Could you draw the cover for a small combat robot's electronics bay? We build ten a year, and it comes off between fights.

The datum is the weapon's axis, with y rearward and x from the middle, in mm. The body's top is flat, 80 wide, and runs from y 0 to 75. The weapon turns between x ±31 and needs the space above it open as far as y 17. Beside it, at x ±32 to ±36, two slots for its axle open upward between y -1.1 and 5.2, and they must be covered.

The body takes 3 mm countersunk screws at (±35.5, 9.7) and M3 cap screws at (±35.5, 67.5). Inside, the bay is 77.6 wide and ends at y 73.4. A finger must reach a switch at (0, 66.5), and a battery plug 9.8 x 5.4 passes out near (31.5, 37). A 3 mm power light just under the cover at (29.3, 32.6) must show through the same opening. Mass is very tight.

With mass this tight, the cover is a flat ABS plate 1.5 mm thick, printed solid with its top face on the bed.

It measures 79.4 x 76.5 mm, so it stays just inside the body's sides. A notch 63 mm wide clears the weapon. The two ears that remain beside it start at y -1.5 and close the axle slots.

Four small tabs, 1.5 mm deep, drop into the bay with 0.2 mm of play. They centre the cover and stop it at the rear before any screw goes in, and have a chamfer for easy entry. Nothing stops it toward the front, so the screw holes line it up there.

The front screw heads stand 1 mm proud. Sinking them fully would leave less than 0.4 mm of plate under the cone. The window over the switch is 18 x 13 mm, for a fingertip. The one for the battery plug is 9 x 16 mm, and the plug goes through it lengthwise, behind the power light.

CAD program (FreeCAD, mm):

```python
"""Lid. x runs from the middle and y from the weapon's axis; z runs up from the body's top, 14.5 above that axis."""

import FreeCAD as App
import Part
from FreeCAD import Vector

LEAD_IN = 0.3
SIDES = (1, -1)
M3_CLEAR = 3.4
TUB_HALF = 40
TUB_REAR = 75
WALL = 1.6
SIDE_WALL = 1.2
BAY_REAR = TUB_REAR - WALL
BAY_HALF = TUB_HALF - SIDE_WALL
LID_T = 1.5
LID_HALF = 39.7
EAR_Y = -1.5
NOTCH_HALF, NOTCH_Y, NOTCH_R = 31.5, 17, 3
SWITCH_Y = 66.5
SWITCH_WINDOW = (18, 13)
CHARGE_AT, CHARGE_WINDOW = (31.5, 37), (9, 16)
LID_SCREW_X, FRONT_SCREW_Y, REAR_SCREW_Y = 35.5, 9.7, 67.5
FRONT_SCREW_PROUD = 1
LID_TAB, LID_TABS_Y, LID_TABS_X = (6, 1.6, 1.5), 59, 26  # tabs that centre the lid in the bay and stop it at the rear


def block(x, y, length, width, height, z=0):
    """A box centred on x and y that stands on z."""
    return Part.makeBox(length, width, height, Vector(x - length / 2, y - width / 2, z))


def upright_edges(shape):
    return [e for e in shape.Edges if abs(e.Vertexes[0].Z - e.Vertexes[-1].Z) > 0.01]


lid = Part.makeBox(2 * LID_HALF, TUB_REAR - EAR_Y, LID_T, Vector(-LID_HALF, EAR_Y, 0))
lid = lid.makeFillet(2, [e for e in upright_edges(lid) if e.CenterOfMass.y > TUB_REAR - 0.01])

notch = block(0, 0, 2 * NOTCH_HALF, 2 * NOTCH_Y, LID_T)
notch = notch.makeFillet(NOTCH_R, upright_edges(notch))
cuts = [
    notch,
    block(0, SWITCH_Y, *SWITCH_WINDOW, LID_T),
    block(*CHARGE_AT, *CHARGE_WINDOW, LID_T),
]
sink_r = 3 - FRONT_SCREW_PROUD
for side in SIDES:
    x = side * LID_SCREW_X
    for y in (FRONT_SCREW_Y, REAR_SCREW_Y):
        cuts.append(Part.makeCylinder(M3_CLEAR / 2, LID_T, Vector(x, y, 0)))
    # 90 degree countersink
    cuts.append(Part.makeCone(0, sink_r, sink_r, Vector(x, FRONT_SCREW_Y, LID_T - sink_r)))
for tool in cuts:
    lid = lid.cut(tool)

inset = 0.2 + LID_TAB[1] / 2
tab_l, tab_w, tab_h = LID_TAB
tabs = []
for side in SIDES:
    tabs.append(block(side * LID_TABS_X, BAY_REAR - inset, tab_l, tab_w, tab_h, -tab_h))
    tabs.append(block(side * (BAY_HALF - inset), LID_TABS_Y, tab_w, tab_l, tab_h, -tab_h))
lid = lid.multiFuse(tabs).removeSplitter()
lid = lid.makeChamfer(LEAD_IN, [e for e in lid.Edges if e.CenterOfMass.z < -tab_h + 0.01])

result = lid
Part.show(result)
```
